- Couples a robot's arm to a detachable track unit, and takes the arm's torque: 265 N m at most. Distances run from the track unit's side plate.
- Side plate: eight M5 on an 85 mm circle, first at 22.5°; two 4 mm dowels on the same circle, level with the axis.
- The arm's end slides in along the axis. Its round nose, 75.9 in diameter, ends at 5.6. Behind it, from 20.6 to 28.6, is a 76.9 mm square whose top side lies 41.45 above the axis, so it enters one way only. A 92 mm flange follows at 28.6.
- A hand screw from above, at 12.6, drops into the nose's groove: M8 thread 7 long, 11 mm shoulder seated 46 above the axis.
- Joined outdoors, with mud about.
- Ten a year.

The collar is a turned ring of 6061, 94 mm outside with a 76 mm bore that guides the nose. The wall is 9 mm, so the M5 threads on the 85 mm circle keep 2 mm of metal on either side.

For the torque, a 77 mm square is milled 9 mm deep into the open end. It leaves four jaws, one against each flat of the arm's square. The upper jaw starts 41.5 mm from the axis, to match the higher side. The jaws' edges have 2 mm chamfers, so two people can find the fit with a heavy arm in their hands.

The ring is 28.6 mm long. Its end is the stop for the arm's flange, and at that point the groove lies under the screw. The screw's shoulder gets a 12 mm counterbore, 1 mm deep, over 8 mm of threaded wall.

The dowel holes are reamed, as each dowel may carry 265/(2 × 0.0425) = 3.1 kN.

The model, in CadQuery:

```python
"""Track collar. Takes the nose of an arm collar, and its square between four chamfered jaws, whose ends are the stop.

x runs along the arm's axis from the middle of the robot, and z is up. The side plate's face lies at HULL_X = 150.58; distances from the plate count from there toward smaller x.
"""

import cadquery as cq

PLATE = 3.42

TRACK_X = 200
TRACK_GAP = 92
TRACK_IN = TRACK_X - TRACK_GAP / 2
HULL_X = TRACK_IN - PLATE
LOCK_THREAD = 7
LOCK_DOG = 4
LOCK_SEAT = 12
LOCK_REACH = LOCK_THREAD + LOCK_DOG + 0.5  # from a lock screw's seat to the floor of its groove
COLLAR_D, COLLAR_BORE, COLLAR_X, COLLAR_LOCK_X, COLLAR_NECK = 94, 76, 122, 138, 69
COLLAR_SQUARE, SQUARE_END, ODD_JAW, JAW_LEAD_IN = 77, 131, 41.5, 2  # the square that takes the shoulder's torque; its top side lies higher, as a key
COLLAR_BOLT_R = 42.5

half = COLLAR_SQUARE / 2
seat_z = COLLAR_NECK / 2 + LOCK_REACH

# ring, with the square cut between the jaws
collar = (
    cq.Workplane("YZ", origin=(COLLAR_X, 0, 0))
    .circle(COLLAR_D / 2)
    .circle(COLLAR_BORE / 2)
    .extrude(HULL_X - COLLAR_X)
    .moveTo(0, (ODD_JAW - half) / 2)
    .rect(COLLAR_SQUARE, half + ODD_JAW)
    .cutBlind(SQUARE_END - COLLAR_X)
)
collar = collar.faces("<X").edges("%LINE").chamfer(JAW_LEAD_IN)

# bolts and dowels from the side plate's face
collar = (
    collar.copyWorkplane(cq.Workplane("YZ", origin=(HULL_X, 0, 0)))
    .polarArray(COLLAR_BOLT_R, 22.5, 360, 8)
    .hole(5, 15)
)
collar = (
    collar.copyWorkplane(cq.Workplane("YZ", origin=(HULL_X, 0, 0)))
    .pushPoints([(COLLAR_BOLT_R, 0), (-COLLAR_BOLT_R, 0)])
    .cskHole(4, 4.6, 90, depth=7)
)

# lock screw and its seat
collar = (
    collar.copyWorkplane(cq.Workplane("XY", origin=(0, 0, COLLAR_D / 2)))
    .pushPoints([(COLLAR_LOCK_X, 0)])
    .cboreHole(8, LOCK_SEAT, COLLAR_D / 2 - seat_z, depth=(COLLAR_D - COLLAR_BORE) / 2 + 1)
)

result = collar
```
